Splits the spray of a crop drone from one line into four, one for each nozzle. It hangs under a plate below the tank. Datum: centre of its top face, x toward the tail, mm.
- Plate above, 2 thick: M4 x 10 screws come down at (-22, -8.5) and (12, -8.5).
- Inlet: a flow meter screws into the tail end, M12 x 1.5, thread 8 long.
- Outlets: four push-in hose fittings on the +y side, M6, thread 4.5 long, 11 across at the widest.
- Flow 2.4 litres a minute at 3.5 bar, shared without a marked loss.
- Pesticides and fertiliser inside, spray and rinsing outside.
- Yearly need: 200.

One straight gallery with four side holes does the job, and a plain block can hold it. I saw the block from acetal bar, 66 x 28 x 18 mm, and drill and tap it in a jig. Acetal needs no coating in its bores, and nothing here repays a mould.

The gallery is 6 mm across. At 2.4 litres a minute the liquid runs at 1.4 m/s, slow enough for such a short path. It is drilled from the tail end through the M12 thread and stops 4 mm short of the far end, so there is no second opening to plug.

The outlets stand 12 mm apart, which leaves 1 mm between the fittings. The last one clears the core hole of the inlet thread by 4.5 mm.

I set the gallery 4 mm off the middle, toward the outlets. That leaves 7.5 mm of solid plastic between it and the M4 threads, which are 10 mm deep for the 8 mm of screw.

CAD program (CadQuery, mm):

```python
"""Manifold."""

import cadquery as cq

MANIFOLD = (66, 28, 18)
GALLERY_Y = 4
OUTLET_PITCH = 12
MANIFOLD_SCREWS = ((-22, -8.5), (12, -8.5))
MANIFOLD_OUTLETS = [-25 + k * OUTLET_PITCH for k in range(4)]
PITCH = {3: 0.5, 4: 0.7, 5: 0.8, 6: 1, 8: 1.25, 10: 1, 12: 1.5, 16: 1.5}


def sink(body, face, points, d, depth):
    """A hole into the face at each point."""
    return body.copyWorkplane(face).pushPoints(points).hole(d, depth)


def drill_depth(d, depth):
    return depth + 3 * PITCH[d]


def tap(body, face, points, d, depth):
    """A blind thread, and the core hole beyond it."""
    body = sink(body, face, points, d, depth)
    return sink(body, face, points, d - PITCH[d], drill_depth(d, depth))


GALLERY_D, GALLERY_L = 6, 62

length, width, height = MANIFOLD
end = cq.Workplane("YZ", origin=(length / 2, GALLERY_Y, -height / 2))
side = cq.Workplane("ZX", origin=(0, width / 2, -height / 2))
top = cq.Workplane("XY")

manifold = cq.Workplane("XY").box(length, width, height).translate((0, 0, -height / 2))

manifold = tap(manifold, end, [(0, 0)], 12, 10)
manifold = sink(manifold, end, [(0, 0)], GALLERY_D, GALLERY_L)

outlets = [(0, x) for x in MANIFOLD_OUTLETS]
manifold = sink(manifold, side, outlets, 6, 7)
manifold = sink(manifold, side, outlets, 5, width / 2 - GALLERY_Y)

manifold = tap(manifold, top, MANIFOLD_SCREWS, 4, 10)

result = manifold
```
